Four of these feet carry a heated vacuum chamber on the steel bearers of its cabinet. At 300 ovens a year with two chambers each, we need 2400.

Measure down from the underside of the chamber's stainless rib, to which the foot is joined for good. Fibre board 50 mm thick lies directly under the rib, with a 22 mm hole for the foot. The bearer's top is at 56 mm. Between foot and bearer goes a PTFE cup with a 3 mm floor and a 10.5 mm hole in it. Its rim, 2.5 mm high, will be bored to grip the foot.

From below, a shoulder screw passes through bearer and cup. Its 10 mm shoulder stops against the foot's end, and its M8 thread enters by 13 mm.

A full chamber weighs 120 kg and may rest on two feet only. It reaches 200 °C and slides on its cups as it grows by about 1 mm. Little heat should reach the frame.

A plain round post is enough here: 20 mm bright bar in 304, sawn, faced at both ends and tapped.

Stainless welds well to the rib and conducts poorly. The foot passes about 16 x 0.000314 / 0.053 = 0.09 W per kelvin; mild steel would conduct three times as well.

The length is 56 - 3 = 53 mm. The foot therefore stands 3 mm out of the board, which leaves room for the cup's 2.5 mm rim.

With 20 mm diameter it has 1 mm of play all round in the board's hole. If two feet carry everything, each gets 120 x 9.81 / 2 = 590 N. Its end, less chamfer and hole, bears on 197 mm² of PTFE, so the cup sees 3 MPa.

The M8 thread is 18 mm deep, 5 mm more than the screw needs, so the shoulder seats before the thread runs out. Both ends have 0.5 mm chamfers, and the lower one leads into the cup.

The part in CadQuery (millimetres):

```python
"""Chamber foot. z = 0 is its lower, tapped end; z runs up to the rib's underside at FOOT_H."""

import math
import cadquery as cq

TAP_DRILL, TAP_ROOM, DRILL_POINT = {3: 2.5, 4: 3.3, 5: 4.2, 6: 5, 8: 6.8}, 4, 0.3  # core sizes; hole under a blind thread; point in diameters
EASE = 0.5  # chamfer on turned edges
FOOT_H = 53
FOOT_D = 20
FOOT_THREAD = 18


def turned(profile):
    """Revolves a closed profile of (diameter, z) about Z."""
    return (
        cq.Workplane("XZ")
        .polyline([(d / 2, z) for d, z in profile])
        .close()
        .revolve(360, (0, 0), (0, 1))
    )


def blind_thread(d, face, depth):
    """A tapped hole on the axis, with the drill's hole and point under it; depth is signed."""
    way, core = math.copysign(1, depth), TAP_DRILL[d]
    floor = face + depth + way * TAP_ROOM
    return turned([(0, face), (d, face), (d, face + depth), (core, face + depth), (core, floor), (0, floor + way * DRILL_POINT * core)])


def eased_rod(d, length):
    return cq.Workplane("XY").circle(d / 2).extrude(length).faces("<Z or >Z").edges().chamfer(EASE)


foot = eased_rod(FOOT_D, FOOT_H).cut(blind_thread(8, 0, FOOT_THREAD))

result = foot
```
